Six steel posts hold up the load deck of a delivery robot, and the deck must unscrew for service. Design the piece that closes each post and takes the deck's screw; that makes 1,200 a year.

The datum is the centre of its top face, which has to lie 160 mm above the frame's floor plate.

- Post below: round tube, 25 mm outside, 1.5 mm wall. Its length can be cut to suit.
- Deck foot above: a flat ring, 25 mm across, resting on the top face.
- Screw: M8, coming down on the axis and reaching 15 mm below the datum.

With 150 kg of goods on the deck's rear edge a post is pressed with up to 1,500 N, and its neighbour is pulled with up to 750 N. The piece stays on the post for good. Indoor use.

Compression passes straight through the cap into the tube wall, so it needs a flange as wide as the post. The screw needs length of thread. Both come from one turned piece of S235, which welds to the mild steel tube.

The flange is 25 mm across and 4 mm thick. Below it a 21.6 mm spigot enters the 22 mm bore with 0.2 mm all round and centres the cap for welding. The spigot is 10 mm long, so the M8 thread runs through 14 mm in all. The screw uses every turn and shows 1 mm below.

The thread is cut after welding, because the heat would distort a finished one. Chamfers of 0.5 mm at the spigot's end and the top edge help it in and take off the burr.

The model, in OpenSCAD:

```openscad
// Post cap.

$fn = 96;

LEAD_IN = 0.5;
POST_D = 25;
POST_WALL = 1.5;
POST_CAP_T = 4;
POST_CAP_H = 14;
PLUG_D = POST_D - 2 * POST_WALL - 0.4;
BORE_D = 8;

module cap() {
    rotate_extrude()
        polygon([
            [BORE_D / 2, -POST_CAP_H],
            [PLUG_D / 2 - LEAD_IN, -POST_CAP_H],
            [PLUG_D / 2, -POST_CAP_H + LEAD_IN],
            [PLUG_D / 2, -POST_CAP_T],
            [POST_D / 2, -POST_CAP_T],
            [POST_D / 2, -LEAD_IN],
            [POST_D / 2 - LEAD_IN, 0],
            [BORE_D / 2, 0]
        ]);
}

cap();
```
